A stick 4.75 mm across slides through a seal in the lid of a vacuum bell and carries a needle at its inner end. This part is the adjustable stop that limits how deep the needle goes.

It rides on the stick outside the bell and lands on the flat top of a brass nut, 12.5 mm across with a 5.2 mm hole. The user sets it anywhere along the 198 mm between nut and handle, using a hand tool, and it turns with the stick while resting on the nut.

It must not slip under 18 N along the stick: 15 N from the hand, 1.8 N from air pressure and 1.3 N of weight. After a new setting, the place where the stop was fixed may run through the O-rings, so the steel stick must not be marked. Room air, handled daily. Make 50 a year.

The stop must grip hard without scarring a sealing surface. A single M4 set screw with a brass tip does this, since brass is softer than the stick. At 0.3 N m it presses with 0.3 / (0.2 × 0.004) = 375 N. With friction of 0.1 at the tip and at the bore wall opposite, it holds 75 N, four times the load.

The collar is turned from 304 bar, cross-tapped and then reamed, since a tap run through last would leave a burr in the bore. Both ends of the bore have a 0.3 mm chamfer, since sharp ones can scratch the stick whenever the stop is moved.

An outside of 14 mm leaves a 4.6 mm wall for the screw's thread. The height of 7 mm leaves 1.5 mm of metal above and below the M4 hole. The lower face is 13 mm across inside its outer chamfer and 5.4 mm at the bore's, so it covers the top of the nut but for 0.1 mm around the nut's hole.

The bore is 4.8 mm, 0.05 mm over the stick, so the collar slides freely yet lands nearly square. The 0.5 mm chamfers take the sharp edges off for the fingers.

The model, in build123d:

```python
"""Depth collar."""

from build123d import *

EDGE = 0.5
SMALL_EDGE = 0.3
GUIDE_BORE = 4.8
COLLAR_D = 14
COLLAR_H = 7
COLLAR_SCREW = 4
CUT = Mode.SUBTRACT


def disc(d, z0, z1, mode=Mode.ADD):
    with Locations((0, 0, (z0 + z1) / 2)):
        Cylinder(d / 2, z1 - z0, mode=mode)


def side_hole(d, z, depth):
    with Locations((depth / 2, 0, z)):
        Cylinder(d / 2, depth, rotation=(0, 90, 0), mode=CUT)


def rims(piece, d):
    """The round edges of that diameter, lowest first."""
    return piece.edges().filter_by(GeomType.CIRCLE).filter_by(lambda e: abs(2 * e.radius - d) < 0.001).sort_by(Axis.Z)


with BuildPart() as collar:
    disc(COLLAR_D, 0, COLLAR_H)
    chamfer(rims(collar, COLLAR_D), EDGE)
    Hole(GUIDE_BORE / 2)
    chamfer(rims(collar, GUIDE_BORE), SMALL_EDGE)  # sharp ends would scratch the stick
    side_hole(COLLAR_SCREW, COLLAR_H / 2, COLLAR_D)

result = collar.part
```
